The face of an X-ray detector comes close to the patient. This cover is what touches first, and its movement works the stop contacts.

Datum: the middle of the detector's 300 mm square face; distances count toward the patient.
- A contact frame, 280 x 289 mm and 17 mm thick, is stuck to the face and carries the cover.
- A safety edge, 354 mm square outside, surrounds the detector from 0 to 8 mm behind the face. A sideways push must reach it within about 2 mm.
- A fixed skirt, 354 mm square, begins 10 mm behind the face. The cover must slide over it when pushed in.
- The detector's grid stands 4 mm proud.
- The X-ray beam passes through the cover, which must not show in the image.
- It is wiped with disinfectant, and has no sharp edges.
- Its inside is painted conductive, as an electrode of the sensor that slows the machine near the patient.
- 200 a year.

It has to move in two ways, inward and sideways, and stay invisible to the beam. A shallow tray with one unbroken face does both: no hole, rib or joint crosses the image, only an even 3 mm of ABS and its paint. The conductive coat must be carbon-filled and sprayed evenly, as metal in it could show.

I vacuum form it, 364 mm square and 28 mm deep. Inside, the mouth is 358 mm wide. That leaves up to 2 mm to the safety edge, and lets the tray ride over the 354 mm skirt when it is pushed in. Its face rests on the 17 mm contact frame, 13 mm from the grid. It can give all of that, as its sides run straight with 3° of draft, and clear the safety edge by 0.6 mm through the whole 13 mm. A step that narrowed the inside to 350 mm would land on the 354 mm safety edge after 4 mm, and at 5° of draft even straight sides would just touch it.

The draft also lets the tray leave the tool. The corners are rounded to 58 mm, and the edge toward the patient to 9 mm. The mouth's cut edge is rounded by 0.5 mm, inside and out, after trimming, as a hand or a cloth meets it. It needs no screws, as the contact frame holds it.

The model, in CadQuery:

```python
"""Detector rim. The detector's face lies at z = 350, with its middle at x = 0, y = 25; the patient is toward -z."""

import math
import cadquery as cq

DOWN = (0, 0, -1)
HEAD = (-1, 0, 0)
SKIN = 3
DETECTOR_Y, RIM, RIM_Z = 25, 364, (330, 358)  # the inside of the rim's face lies 13 from the grid
RIM_DRAFT = 3  # degrees; at 5 the sides would touch the safety edge before the rim has given its 13
MOUTH_ROUND = 0.5  # on the trimmed edge


def detector_rim_body(wall=0):
    """The rim's drafted body; with wall, the room inside it."""
    plane = cq.Plane(origin=(0, DETECTOR_Y, RIM_Z[1]), xDir=HEAD, normal=DOWN)
    inset = wall / math.cos(math.radians(RIM_DRAFT))
    side = RIM - 2 * inset
    plan = cq.Sketch().rect(side, side).vertices().fillet(58 - inset)
    return (
        cq.Workplane(plane)
        .placeSketch(plan)
        .extrude(RIM_Z[1] - RIM_Z[0] - wall, taper=RIM_DRAFT)
        .faces("<Z")
        .edges()
        .fillet(9 - wall)
    )


rim = (
    detector_rim_body()
    .cut(detector_rim_body(SKIN))
    .faces(">Z")
    .edges()
    .fillet(MOUTH_ROUND)
)

result = rim
```
